A portable ball machine is lifted by a handle on its plastic back; this bracket, inside, takes that load to the frame. Datum: outer face of the back, x from its middle, y up from its lower edge, z outward, mm.
- The back is 3 thick, with a 30×76 opening centred at y=145. Switch, lamp and socket reach in through it.
- Handle, from outside: M5 screws at (±33,20) and (±33,317). The upper pair takes a 785 N lift.
- Switch panel, from outside: M4 screws at (±21.5,108) and (±21.5,182).
- Frame walls: inner faces at x=±100; M4 screws from outside at y=72, 90 and 282, z=−32.
- Hold a 12 mm square snap-in receptacle at (−3,164,−49), facing out through the opening.
- Nuts can't be reached once the cover is on.
- Outdoor use; 3,000 a year.

The lift has to travel from two screws on a flat back to two walls 200 mm apart. One piece of 1.9 mm S235, laser-cut and bent, does this without welding. A 132 mm wide plate lies against the plastic. From each edge a wing leaves at 25° and then turns forward, flat against the frame wall.

At 785 N each upper handle screw brings 392 N, which is 392 / (6.4 × 1.9) = 32 MPa on the sheet round its nut. The six wing screws share the load at about 130 N each on average. All the screws enter clinch nuts in the bracket, so nothing has to be held from inside. The four M4 nuts for the switch panel need 6.9 mm from their middle to the edge of the bracket's opening, or the edge can bulge as they are pressed in. An opening as wide as the plastic's 30 mm would leave 21.5 − 15 = 6.5 mm, 0.4 mm too little, so the bracket's is 29 mm wide, which leaves 7 mm.

The receptacle sits on a tongue bent twice from the upper edge of the panel opening. Its flat length of about 73 mm fits in the 76 mm that the opening removes anyway, so it costs no extra sheet. A second window, 80 × 84 mm, lies above it. The piece is powder coated.

The model, in FreeCAD:

```python
"""Rear bracket. Lies against the inside of the shell's back; x across, y up it, z = 0 its face away from the plastic, 5 inside the brief's datum."""

import math
import FreeCAD as App
import Part
from FreeCAD import Vector

WALL = 3  # moulded ABS
SHEET = 1.9
UPRIGHT_X = 100
LINING_GAP = 0.1  # between the shell and the steel that it is screwed to
BACK_HALF, BACK_TOP, WING_SPAN, WING_ANGLE = 66, 327, (60, 292), 25  # rear bracket; heights run up the shell's back from the hem
PANEL_H = 145
PANEL_SCREWS = (43, 74)
PANEL_OPENING = (29, 76)  # in the bracket: 1 narrower than the plastic's, so that the panel's clinch nuts sit 7 from its edge
TONGUE, TONGUE_X, COUPLER = (20, 40, 24), -3, (12, 24, 8)  # width, reach and drop of the tongue behind the panel; the receptacle in it: side, length, and how far it stands out
BRACKET_SCREW_X = 33
BRACKET_SCREW_H = (20, 317)


def corners(length, width):
    return [(i * length / 2, j * width / 2) for i in (-1, 1) for j in (-1, 1)]


SIDES = (-1, 1)
BACK_GRIP = WALL + LINING_GAP + SHEET
WING_SCREWS = [Vector(s * UPRIGHT_X, h, BACK_GRIP - 32) for s in SIDES for h in (WING_SPAN[0] + 12, WING_SPAN[0] + 30, WING_SPAN[1] - 10)]
BRACKET_SCREWS = [Vector(s * BRACKET_SCREW_X, h, 0) for h in BRACKET_SCREW_H for s in SIDES]
PANEL_FIXINGS = [Vector(x, PANEL_H + y, 0) for x, y in corners(*PANEL_SCREWS)]


def drills(points, axis, diameter, length=20):
    """Cylinders along axis, centred on each point."""
    return [Part.makeCylinder(diameter / 2, length, p - axis * (length / 2), axis) for p in points]


def rounded_plate(width, height, bottom, radius):
    """A plate of the sheet's thickness, centred across x, with rounded corners."""
    plate = Part.makeBox(width, height, SHEET, Vector(-width / 2, bottom, 0))
    return plate.makeFillet(radius, [e for e in plate.Edges if e.BoundBox.ZLength > SHEET / 2])


def flange(plane, a, b, angle, t, length, radius=None):
    """Bends the sheet that lies on plane along the edge a-b, toward its left and up by angle, and adds a flange; radius rounds its far corners. Gives the flange's plane: x along the bend, y away from it; and the two solids."""
    dx, dy = b[0] - a[0], b[1] - a[1]
    width = math.hypot(dx, dy)
    start = plane * App.Placement(Vector(a[0], a[1], 0), App.Rotation(Vector(0, 0, 1), math.degrees(math.atan2(dy, dx))))
    centre = 2 * t if angle > 0 else -t
    section = Part.Face(Part.makePolygon([Vector(0, 0, 0), Vector(width, 0, 0), Vector(width, 0, t), Vector(0, 0, t), Vector(0, 0, 0)]))
    bend = section.revolve(Vector(0, 0, centre), Vector(math.copysign(1, angle), 0, 0), abs(angle))
    bend.Placement = start
    end = start * App.Placement(Vector(0, 0, centre), App.Rotation(Vector(1, 0, 0), angle)) * App.Placement(Vector(0, 0, -centre), App.Rotation())
    sheet = Part.makeBox(width, length, t)
    if radius:
        sheet = sheet.makeFillet(radius, [e for e in sheet.Edges if e.BoundBox.ZLength > t / 2 and e.CenterOfMass.y > length / 2])
    sheet.Placement = end
    return end, [bend, sheet]


CLINCH_HOLE = {3: 4.2, 4: 5.4, 5: 6.4}
TONGUE_ROOT = PANEL_H + PANEL_OPENING[1] / 2
COUPLING = Vector(TONGUE_X, TONGUE_ROOT - 3 * SHEET - 13, -TONGUE[1] - 2 * SHEET)

low, high = WING_SPAN
wing = (UPRIGHT_X - BACK_HALF - 2 * SHEET) / math.cos(math.radians(WING_ANGLE))

back = rounded_plate(2 * BACK_HALF, BACK_TOP - 2, 2, 12)
back = back.cut(rounded_plate(*PANEL_OPENING, PANEL_H - PANEL_OPENING[1] / 2, 1))
back = back.cut(rounded_plate(80, 84, 245 - 84 / 2, 10))

flanges = []
for a, b in (((-BACK_HALF, low), (-BACK_HALF, high)), ((BACK_HALF, high), (BACK_HALF, low))):
    slope, solids = flange(App.Placement(), a, b, -WING_ANGLE, SHEET, wing)
    flanges += solids
    flanges += flange(slope, (0, wing), (high - low, wing), WING_ANGLE - 90, SHEET, 19)[1]
width, reach, drop = TONGUE
tongue, solids = flange(App.Placement(), (TONGUE_X + width / 2, TONGUE_ROOT), (TONGUE_X - width / 2, TONGUE_ROOT), -90, SHEET, reach)
flanges += solids
flanges += flange(tongue, (0, reach), (width, reach), 90, SHEET, drop, radius=3)[1]
bracket = back.multiFuse(flanges).removeSplitter()

side, depth = COUPLER[0] + 0.2, 4 * SHEET
bracket = bracket.cut(Part.makeBox(side, side, depth, COUPLING - Vector(side / 2, side / 2, depth / 2)))
holes = drills(PANEL_FIXINGS, Vector(0, 0, 1), CLINCH_HOLE[4])
holes += drills(WING_SCREWS, Vector(1, 0, 0), CLINCH_HOLE[4])
holes += drills(BRACKET_SCREWS, Vector(0, 0, 1), CLINCH_HOLE[5])
bracket = bracket.cut(holes)

result = bracket
Part.show(result)
```
